A tube of 25 mm bore and 134 mm length runs through the insulated back wall of a freezer, with -80 °C at one end and room air at the other. A silicone bung reaches 18 mm into the tube from each end. Each bung is a hollow cup, open toward the middle of the tube, 19 mm wide at its mouth and 18 mm deep.

Between the bungs the tube is empty. Air would circulate there, carry heat in and leave frost. Please fill that space with something that insulates, that a technician can push in and pull out by hand, and that does not rattle or shift. It carries no load. With two tubes in each freezer we need 4,000 a year.

The space between the bungs is 134 - 2 x 18 = 98 mm long, and I fill its whole length, because an open stretch would let air circulate and frost settle. The hollows in the bungs stay free of foam. Air can still turn within each of them, but the plug keeps it from passing between the warm end and the cold one.

Soft foam insulates and gives way to the hand. I make the plug 26 mm across for the 25 mm bore. Half a millimetre of squeeze all round closes the path along the wall and holds the plug in place without glue. As drawn, though, it can't be pulled out by hand. Its ends lie 18 mm down the bore, where finger and thumb can't pinch them. Nor can a finger be counted on to push it through from the room side. For the plug to stand 20 mm out of the cold end, the finger has to reach 18 + 18 + 20 = 56 mm into the tube, and soft foam shortens before it slides. With 4% squeeze and a friction of 0.5 at the wall, it gives about 0.3 of its length at the finger and nothing at the far end, on average 0.15 x 98 = 15 mm. That makes 56 + 15 = 71 mm, a finger's whole length. The plug therefore needs a pull ribbon: thin polyester, 10 mm wide, laid lengthwise round the cold end, with both tails standing 40 mm out of the plug's room end. The tails fold into the hollow of the room-side bung. With that bung out, the technician draws the plug into the room by them. The bungs stop it at both ends.

It is a plain cylinder, sawn to length from round foam stock. No mould or die is needed for a shape this simple.

CAD program (build123d, mm):

```python
"""Port plug. Insulation between the two bungs of a port"""

from build123d import *

ON = (Align.CENTER, Align.CENTER, Align.MIN)
CUT = Mode.SUBTRACT
DEPTH = 740
ROOM_BACK = 610
PORT_BORE = 25
PORT_PROUD = 2
PORT_L, BUNG_L = DEPTH - ROOM_BACK + 2 * PORT_PROUD, 18


def rod(d, z0, z1, mode=Mode.ADD, places=((0, 0),)):
    """Cylinders along z."""
    with Locations(*[(x, y, z0) for x, y in places]):
        Cylinder(d / 2, z1 - z0, align=ON, mode=mode)


def stepped(bore, start, *steps):
    """A round part from (diameter, end) steps along z."""
    with BuildPart() as p:
        for d, end in steps:
            rod(d, start, end)
            start = end
        if bore:
            rod(bore, -200, 200, CUT)
    return p.part


result = stepped(0, 0, (PORT_BORE + 1, PORT_L - 2 * BUNG_L))
```
